When a hardness tester is cocked, four spring fingers seize this pin on the tail of its impact body and hold it until the shot. Heights are in mm above the body's rear face, with the body held.

- The body has a 4.3 mm hole, 3 mm deep, for the pin. A magnet lies 5.8 mm below the rear face; magnetic steel should stay at least 2.5 mm from it.
- The fingers' hooks fill the space from 2.4 to 3.8 and close to a 1.5 mm throat. Their mouth below is 2.4 mm wide, their tips 3.2 mm outside.
- The rising pin must open the fingers itself. It may rise 0.4 mm past the catch, then must stop against their tips.
- Room above the hooks: 2.2 mm across, up to 6.
- The spring round the pin is 5.5 mm inside and pushes the body away from the fingers with 1.45 N.
- A shot into the air stops the 5.45 g body with an estimated 650 N.
- The pin's share of the mass is 0.65 g.
- 1,200 a year.

The same small edge catches and slips free at every shot, so it must resist wear. I turn the pin from 420 stainless, harden it to 52 HRC and grind the plug.

The head is 2 mm across and overlaps the 1.5 mm throat by 0.25 mm a side. Its cone narrows to 0.7 mm, enters the 2.4 mm mouth and spreads the fingers. Below it, a 1.3 mm neck clears the closed hooks. The neck is 1.8 mm long: 1.4 mm for the hooks and 0.4 mm for the extra rise. Then the 4.8 mm tail meets the finger tips. The spring clears the tail by 0.35 mm a side.

Hardened 420 is magnetic, so the plug is only 3 mm long and ends 2.8 mm from the magnet. It is ground to 4.33 mm for a press fit. In a shot into the air the pin drives forward with 650 × 0.65 / 5.45 = 78 N. The tail's shoulder takes that on the body's rear face, at about 22 MPa.

The part in CadQuery (millimetres):

```python
"""Catch pin. Hardened; it is pressed in until its tail seats on the body.

z = 0 is the plug's lower end, 3 mm below the body's rear face.
"""

import cadquery as cq

BREAK = 0.3  # usual edge break
PLUG_D, PLUG_L, PLUG_TIGHT = 4.3, 3, 0.03  # short, so that the hardened pin stays well clear of the magnet
TAIL_D, TAIL_L, NECK_D, NECK_L, BARB_D, BARB_LAND, BARB_TIP, BARB_L = 4.8, 2, 1.3, 1.8, 2, 0.3, 0.7, 1.4


def section(*corners):
    """The half section of a round piece, from corners (diameter, z)."""
    return cq.Workplane("XZ").polyline([(d / 2, z) for d, z in corners]).close()


plug, seat = PLUG_D + PLUG_TIGHT, PLUG_L
tail, hook = seat + TAIL_L, seat + TAIL_L + NECK_L
pin = section(
    (0, 0), (plug - 2 * BREAK, 0), (plug, BREAK), (plug, seat),
    (TAIL_D, seat), (TAIL_D, tail - BREAK), (TAIL_D - 2 * BREAK, tail),
    (NECK_D, tail), (NECK_D, hook),
    (BARB_D, hook), (BARB_D, hook + BARB_LAND), (BARB_TIP, hook + BARB_L), (0, hook + BARB_L),
).revolve(360, (0, 0, 0), (0, 1, 0))

result = pin
```
